- Closes the open top of a robot's cast base against dust; cables and connectors lie below.
- Datum: the centre of the base.
- The rim is flat, 244 mm in outer radius. The opening has a radius of 236 mm, with four flat sides 224 mm from the centre.
- Outside each flat side a foot rises 10 mm above the rim. Its straight inner face is 233 mm from the centre.
- A mounting plate lies across the feet, so 10 mm of height is free.
- The rim has twelve M4 threads at radius 237 mm: 22° either side of each foot's middle, and midway between feet.
- Carries no load. It must be joined to the protective earth through the base.
- Handled by fitters. 150 a year.

This is a flat closure with no load, so I cut it from 1.9 mm 5052 sheet by laser. With a 2.2 mm button head on top it takes 4.1 mm of the 10 mm under the mounting plate.

The outline is a circle of 243 mm radius, 1 mm inside the rim. Four straight sides at 231.5 mm clear the feet by 1.5 mm and still overlap the opening's flat sides by 7.5 mm. On the round parts the overlap is about 7 mm, enough for a bead of sealant.

The twelve holes are 4.8 mm, which lets M4 screws find cast and tapped bosses spread over 474 mm. Both outer edges get a 0.3 mm chamfer for the fitters' hands. The lid is painted black, but the screw seats are masked and stay bare: that is its path to earth.

CAD program (build123d, mm):

```python
"""Base lid."""

from math import cos, radians, sin
from build123d import *

WIDE = {4: 4.8, 5: 5.8}         # ISO 273 coarse, in cut and welded sheet
FINE_BREAK = 0.3
PLATE_TURN = 30
LOBE_ANGLES = [PLATE_TURN + 45 + 90 * k for k in range(4)]
FOOT_CHORD = 233
LID_T, LID_R, LID_SCREW_R = 1.9, 243, 237
LID_ANGLES = [a + turn for a in LOBE_ANGLES for turn in (-22, 22, 45)]


def polar(r, angle):
    return r * cos(radians(angle)), r * sin(radians(angle))


def ring(d, angles):
    return [polar(d / 2, a) for a in angles]


def lid_outline():
    with BuildSketch() as shape:
        Circle(LID_R)
        Rectangle(2 * FOOT_CHORD - 3, 2 * FOOT_CHORD - 3, rotation=LOBE_ANGLES[0], mode=Mode.INTERSECT)
        with Locations(*ring(2 * LID_SCREW_R, LID_ANGLES)):
            Circle(WIDE[4] / 2, mode=Mode.SUBTRACT)
    return shape.sketch


with BuildPart() as lid:
    extrude(lid_outline(), amount=LID_T)
    chamfer([edge for face in lid.faces().filter_by(Axis.Z) for edge in face.outer_wire().edges()], FINE_BREAK)

result = lid.part
```
